- Holds the hinge of a swing-out shin cuff on the right shank, seen from the front, of a leg exoskeleton.
- Datum: middle of the hinge axis, which leans 5° outward from the upright shank.
- Shank: its flat outer side is 23.5 mm inboard of the datum and spans 21.5 to 46.5 mm behind it. From 26.7 mm above the datum, it swells outward by 0.07 mm a mm. Two M6 screws come through it, 34 mm behind and 15 mm above and below.
- Hinge shaft: 16 mm, in two flanged bushes 18 mm outside, 12 mm long, flange 24 × 1 mm. Shaft collar and retaining ring stand 52.2 mm apart.
- An 8 mm lock pin, grip 45 mm, crosses the shaft from behind, with 0.3 mm of play in it; its handle is 22 mm across.
- A 6 mm stop dowel stands up 17 mm inboard and 5.5 mm behind. When the cuff is shut, a 5 mm peg in the shaft's 22 mm collar lies against its front.
- Load: 726 N fore and aft, 96 mm sideways of the axis and, with the cuff shut, 74 mm above the datum.
- 300 a year.

The bracket joins a leaning hinge to an upright bar, so it is milled from 7075-T6 with the 5° built into its seat. No wedge is then needed between it and the shank. The shank is flat only up to 26.7 mm above the datum. With a 3.5 mm corner, like the one below, the seat would be flat up to 28.4 mm, and its top would bite 0.1 mm into the shank. So the top corner is rounded by 6 mm, and the flat ends at 25.6 mm.

The body is 60 mm tall. Each end is sunk 5 mm for a bush flange. That leaves 50 mm between the seats, 52 mm over the flanges, and 0.2 mm of play on the shaft.

The cuff's load twists the hinge by 726 × 0.096 = 70 N m. The lock pin passes this to the walls before and behind the bore, whose middles are 31 mm apart, as 2.2 kN each. The front wall is 8 mm thick, so the pin bears on it with 35 MPa.

That holds when the shin pushes the cuff forward. Pulled back, the shaft's peg would meet a stop dowel at the brief's 5.5 mm before the pin's play is used up. It would then take 70 / 0.017 = 4.1 kN, 6 mm out from the collar, which would bend it with about 2000 MPa: too near its breaking point. The play lets the peg move about 0.4 mm there, and tolerances and the pin's give can add over 0.1 mm, so the dowel and its hole lie 6.5 mm behind the datum, and the pinned shaft's peg stands 1 mm clear. The pin then takes the load both ways. When the cuff is swung against the dowel, the shaft's hole stands 8 / 17 = 0.5 mm aside, and the pin's tapered tip still finds it. The brief has the peg lie against the dowel, but there it always bears before a pin with play. The lead engineer is therefore asked to agree to 6.5 mm.

Behind the hinge, only an 11.5 mm thick tail runs back along the shank. It gives each M6 screw about 10 mm of thread, and leaves 1 mm beside the lock pin's handle.

The load's height also turns the bracket on its seat, by 726 × 0.074 = 54 N m. The screws are 30 mm apart, so the upper one must hold 54 / 0.03 + 726 / 2 = 2.2 kN crosswise. Tightened to 9 kN, it holds only about 1.4 kN by friction, and alone the screws would let the bracket shift in the shank's 6.6 mm holes. So two 5 × 16 mm dowels lock it, 27 mm behind the datum and 20 mm above and below it. Even without friction, neither bears more than 54 / 0.04 + 726 / 2 = 1.7 kN.

The dowels are pressed 6 mm into the seat, where 1.7 kN bears with 57 MPa, and slip 10 mm into the shank. The tail is only 9.7 mm thick at the lower one: with half the dowel in it, the drill, which goes 1.5 mm deeper, would break out. Now it leaves 2 mm. The holes are reamed in the setting that mills the seat. The shank's designer is asked for two holes to match, reamed to 5.03 mm right through, so that the same shank still fits either leg.

The outer nose is rounded by 26 mm, as legs and clothes pass it. Cross holes and threads are drilled in a jig.

CAD program (CadQuery, mm):

```python
"""Right cuff bracket. The origin is the brief's datum; x points outward, y to the rear, and z up along the hinge's axis, so the upright shank leans 5 degrees here."""

import math
import cadquery as cq

PRESS = 0.02
LEG_X = 194
BAR_ROUND = 3
SHANK_BAR = 25
SHANK_Y = 34
CUFF_X = 230
CUFF_LEAN = 5  # the hinge leans out so far, and the cuff as far again on it: it hangs outward when open, and stands upright when shut
BRACKET_H = 60
BRACKET_Y = (-17, 27.5)
BRACKET_NOSE = 24
BRACKET_ROUND = 26
BRACKET_SCREW = 15
BRACKET_DOWEL = (27, 20, 6)  # behind the datum, above and below it, and the depth, which keeps the lower hole inside the tail
BRACKET_TAIL, BRACKET_SPOT = (-12, 43), (26, 5)  # the tail reaches back to the shank; the bushes lie sunk
LOCK_PIN = (8, 45, 8, 22)
CUFF_SHAFT_D = 16


def reamed(plane, points, d, depth):
    """Tools for blind reamed holes along the plane's normal. Under a reamed hole, the drill goes deeper."""
    holes = cq.Workplane(plane).pushPoints(points)
    return holes.circle(d / 2).extrude(depth).union(holes.circle(d / 2 - 0.1).extrude(depth + 1.5))


BRACKET_SEAT = LEG_X + SHANK_BAR / 2 - CUFF_X
lean, half = math.radians(CUFF_LEAN), BRACKET_H / 2

# The seat against the shank: local x to the rear, local y up the shank, and the normal into the bracket
seat = cq.Plane(
    origin=(BRACKET_SEAT * math.cos(lean), 0, BRACKET_SEAT * math.sin(lean)),
    xDir=(0, 1, 0),
    normal=(math.cos(lean), 0, math.sin(lean)),
)
top = cq.Plane(origin=(0, 0, half), xDir=(1, 0, 0), normal=(0, 0, -1))

# As seen from the front: a lug with a round nose. The seat's top corner is rounder than the lower one, to clear the swelling shank.
low, high = (BRACKET_SEAT / math.cos(lean) - z * math.tan(lean) for z in (-half, half))
bracket = (
    cq.Workplane("XZ", origin=(0, BRACKET_Y[0], 0))
    .polyline([(low, -half), (BRACKET_NOSE, -half), (BRACKET_NOSE, half), (high, half)])
    .close()
    .extrude(BRACKET_Y[0] - BRACKET_TAIL[1])
)
bracket = bracket.edges("|Y").edges(">X").fillet(BRACKET_ROUND)
bracket = bracket.edges("|Y").edges("<Z").edges("<X").fillet(3.5)
bracket = bracket.edges("|Y").edges(">Z").edges("<X").fillet(6)
bracket = bracket.faces("<Y").edges().fillet(BAR_ROUND)

# Behind the lug, only the tail stays
bracket = bracket.cut(
    cq.Workplane("XY", origin=(BRACKET_TAIL[0], BRACKET_Y[1], 0))
    .box(BRACKET_H, BRACKET_H, 2 * BRACKET_H, centered=(False, False, True))
)

# The hinge's bore, and the spots for its bushes
bracket = bracket.cut(cq.Workplane("XY").circle((CUFF_SHAFT_D + 2) / 2).extrude(half, both=True))
for z in (-half, half - BRACKET_SPOT[1]):
    bracket = bracket.cut(
        cq.Workplane("XY", origin=(0, 0, z)).circle(BRACKET_SPOT[0] / 2).extrude(BRACKET_SPOT[1])
    )

# The latch hole
bracket = bracket.cut(
    cq.Workplane("XZ", origin=(0, BRACKET_Y[1], 0))
    .circle((LOCK_PIN[0] + 0.1) / 2)
    .extrude(BRACKET_Y[1] - BRACKET_Y[0])
)

# The threads and dowel holes in the seat
bracket = bracket.cut(
    cq.Workplane(seat)
    .pushPoints([(SHANK_Y, up * BRACKET_SCREW) for up in (-1, 1)])
    .circle(6 / 2)
    .extrude(13.5)
)
bracket = bracket.cut(
    reamed(seat, [(BRACKET_DOWEL[0], up * BRACKET_DOWEL[1]) for up in (-1, 1)], 5 - PRESS, BRACKET_DOWEL[2])
)

# The cuff's stop: its dowel stands 1 mm clear of the pinned shaft's peg
bracket = bracket.cut(reamed(top, [(-17, -6.5)], 6 - PRESS, 19.5))  # local y points to the front

result = bracket
```
